- A light-coloured trim plate on each side of a robot's head: the lower half of a round "ear", under a dark louvre.
- Coordinates in the plate's plane: y to the rear, z from the ground.
- It is glued to a flat dark sheet that lies 3 mm below the cheek's rim.
- The recess is bounded by a smooth curve through about (−377, 1245), (−403, 1257), (−409, 1300), (−388, 1353) in front, and (−311, 1245), (−241, 1253), (−195, 1284), (−160, 1333) below and behind. Some dark sheet should show all round.
- A louvre bar spans z 1356.5 to 1367.5 above; a dark gap should separate them.
- A fairing stands through the sheet: y −423.5 to −390, z 1277 to 1299, with round ends.
- No load but wiping and picking fingers.
- 20 a year, usable on either side.

The plate is flat and carries nothing, so it is routed from 3 mm ABS sheet in its final colour. That needs no paint and no mould. A laser would melt and brown the light edge, and ABS gives off hydrogen cyanide when it burns. The 3 mm brings it flush with the cheek's rim, so no edge stands proud.

Its outline follows the recess at a distance, so a dark border shows all round. The top edge is straight at z = 1345, 11.5 mm below the louvre bar, which makes the dark gap read as a slot. The lower rear is drawn with large radii to follow the recess's curve; the corners at the top have 3 mm.

At the front the fairing would touch the plate, so a notch follows its round end with 1 mm of clearance.

There are no holes: glue holds the plate. With a plain flat cut, the same piece turned over fits the other side.

The part in FreeCAD (millimetres):

```python
"""Lower ear."""

import math
import FreeCAD as App
import Part
from FreeCAD import Vector

FULL = 10000  # a corner radius as large as its two sides allow
EAR_LOWER = [(-381, 1345, 3), (-399, 1303, 6), (-392, 1290, 6), (-394, 1254, 14), (-246, 1257, 40), (-196, 1295, FULL), (-164, 1345, 3)]
EAR_PAD_Y = (-423.5, -390)
EAR_PAD_D = 22
EAR_T = 3
BAND_Z = 1288


def outline(corners):
    """The flat face inside corners (y, z, radius)."""
    points, arcs = [Vector(0, y, z) for y, z, radius in corners], []
    for k, (y, z, radius) in enumerate(corners):
        here = points[k]
        back = points[k - 1] - here
        on = points[(k + 1) % len(points)] - here
        half = back.getAngle(on) / 2
        run = min(radius / math.tan(half), back.Length / 2, on.Length / 2)
        back.normalize()
        on.normalize()
        middle = (back + on).normalize() * (run * (1 - math.sin(half)) / math.cos(half))
        arcs.append((here + back * run, here + middle, here + on * run))
    edges = []
    for before, arc in zip(arcs[-1:] + arcs, arcs):
        edges.append(Part.LineSegment(before[2], arc[0]).toShape())
        edges.append(Part.Arc(*arc).toShape())
    return Part.Face(Part.Wire(edges))


def ear_pad(x0, x1, grow=0):
    """The fairing at the ear's front; grown, it cuts the notch that clears it."""
    r = EAR_PAD_D / 2 + grow
    y0, y1 = EAR_PAD_Y[0] - grow, EAR_PAD_Y[1] + grow
    z0, z1 = BAND_Z - r, BAND_Z + r
    edges = [
        Part.LineSegment(Vector(x0, y0 + r, z0), Vector(x0, y1 - r, z0)).toShape(),
        Part.Arc(Vector(x0, y1 - r, z0), Vector(x0, y1, BAND_Z), Vector(x0, y1 - r, z1)).toShape(),
        Part.LineSegment(Vector(x0, y1 - r, z1), Vector(x0, y0 + r, z1)).toShape(),
        Part.Arc(Vector(x0, y0 + r, z1), Vector(x0, y0, BAND_Z), Vector(x0, y0 + r, z0)).toShape(),
    ]
    return Part.Face(Part.Wire(edges)).extrude(Vector(x1 - x0, 0, 0))


def ear_plate(corners, *openings):
    plate = outline(corners).extrude(Vector(EAR_T, 0, 0))
    for opening in openings:
        plate = plate.cut(opening)
    return plate


result = ear_plate(EAR_LOWER, ear_pad(-1, 9, 1))
Part.show(result)
```
